With one finger, a user pushes this button to test the trip of a circuit breaker; it must stay in place when the hinged front cover is open. Heights are from the breaker's back: the trip bar's tab lies at 40 mm and must go down about 1 mm against some 3 N (24 N on the catch × 0.2 friction × 6/10 mm of lever). The button slides in a 2.25 mm hole of the middle cover, whose pad is at 64.6 mm and whose underside is at about 58 mm, with a slot beside the hole reaching 2.95 mm from its axis. A return spring, 3.2 mm outside and 4.5 mm long at rest, stands on the pad; the front cover stops the button at 70.3 mm and has its surface at 72.5 mm. As it swings open, this cover clears whatever lies within 39.7 mm of its hinge axis, which is at 57 mm, 34.7 mm from the hole's axis toward -y in the program. Yearly need: 200,000.

One moulding does four jobs here: cap, push rod, stop and retainer. It is injection moulded in red flame-retardant polycarbonate, lying down. Hook and leg start flat on the parting plane, so the tool needs no side core.

- **Stem.** 2 mm thick, it ends 0.5 mm above the tab, so the button does not load the trip bar at rest.
- **Hook.** Its top meets the front cover. Its foot meets the pad after 2.3 mm, while tripping takes about 1.5 mm, so the stop protects the bar without cutting the trip short.
- **Leg.** A barb under the middle cover keeps the button in when the front cover is open. The leg is 1 mm thick and bends about 0.5 mm over 11.6 mm on its way in: 1.5 × 1 × 0.5 / 11.6² = 0.6% strain, easy for polycarbonate.
- **Cap.** 4.2 x 3 mm, it stands 2 mm proud, with its top at 74.5 mm. Tripping takes 1.5 mm, so the cap is still 0.5 mm proud at the trip. If it stood only 0.7 mm proud, a fingertip would find it but could not push it far enough: it would sink 0.8 mm below the cover's surface. Its top edge away from the hinge has a bevel 1.2 mm wide and 1.5 mm high. That keeps it within 39.5 mm of the hinge axis, even when the button rises 0.5 mm to its barb as the cover opens; merely rounded, the edge would reach 40 mm and catch the cover. The bevel starts at the parting plane, since a wider one would leave an undercut. The spring bears on the cap's underside.

CAD program (FreeCAD, mm):

```python
"""Trip button."""

import FreeCAD as App
import Part
from FreeCAD import Vector

ROOF = 57
CAP_X, CAP_Y, CAP_W, CAP_L, CAP_Z = 7.7, -23.1, 4.2, 3, 74.5
BEVEL_H = 1.5  # on the cap's top edge away from the hinge
STEM_X, STEM_Y, STEM_D, BUTTON_PAD, BUTTON_TOP, BUTTON_STROKE = 7.1, -22.8, 2, 64.6, 70.3, 2.3
LEG_T, LEG_W, BARB = 1, 1.3, 0.7  # the button's snap leg
TRIP = Vector(-33, 38, 0)
TAB_Z = 2
BUTTON_ENDS = Vector(STEM_Y, BUTTON_PAD, 0), Vector(STEM_Y, BUTTON_TOP - 1.2, 0)


def outline(*corners):
    """A polygon in the XZ plane."""
    points = [Vector(x, 0, z) for x, z in corners]
    return Part.Face(Part.makePolygon(points + points[:1]))


def about(centre, width):
    return centre - width / 2, centre + width / 2


x, y, under = CAP_X - STEM_X, CAP_Y - STEM_Y, BUTTON_ENDS[1].y
(left, right), foot, barb = about(x, CAP_W), BUTTON_PAD + BUTTON_STROKE, ROOF + 0.5

cap = Part.makeBox(CAP_W, CAP_L, CAP_Z - under, Vector(left, about(y, CAP_L)[0], under))
cap = cap.makeFillet(0.5, [e for e in cap.Edges if e.BoundBox.ZLength > 1])
cap = cap.makeFillet(0.4, [e for e in cap.Edges if e.CenterOfMass.z > CAP_Z - 0.01])

# A bevel, from the parting plane (y = 0) to the far side, lets the front cover swing clear
far = about(y, CAP_L)[1]
corner = [Vector(left - 1, k * far, CAP_Z - k * BEVEL_H) for k in (-1, 2)] + [Vector(left - 1, 2 * far, CAP_Z + BEVEL_H)]
cap = cap.cut(Part.Face(Part.makePolygon(corner + corner[:1])).extrude(Vector(CAP_W + 2, 0, 0)))

# A hook limits the stroke both ways, and the stem reaches the trip bar
hook = outline((x, under), (x, BUTTON_TOP), (left - 2, BUTTON_TOP), (left - 2, foot), (left - 0.5, foot),
               (left - 0.5, under)).extrude(Vector(0, -1.6, 0))

# A leg snaps under the middle cover, and keeps it in while the front cover is open
leg = outline((right, under), (right, barb), (right + BARB, barb), (right + BARB, barb - 0.4), (right, barb - 2),
              (right - LEG_T, barb - 2), (right - LEG_T, under)).extrude(Vector(0, -LEG_W, 0))

stem_end = TRIP.y + TAB_Z + 0.5
stem = Part.makeCylinder(STEM_D / 2, under - stem_end, Vector(0, 0, stem_end))

result = cap.multiFuse([hook, leg, stem]).removeSplitter()
Part.show(result)
```
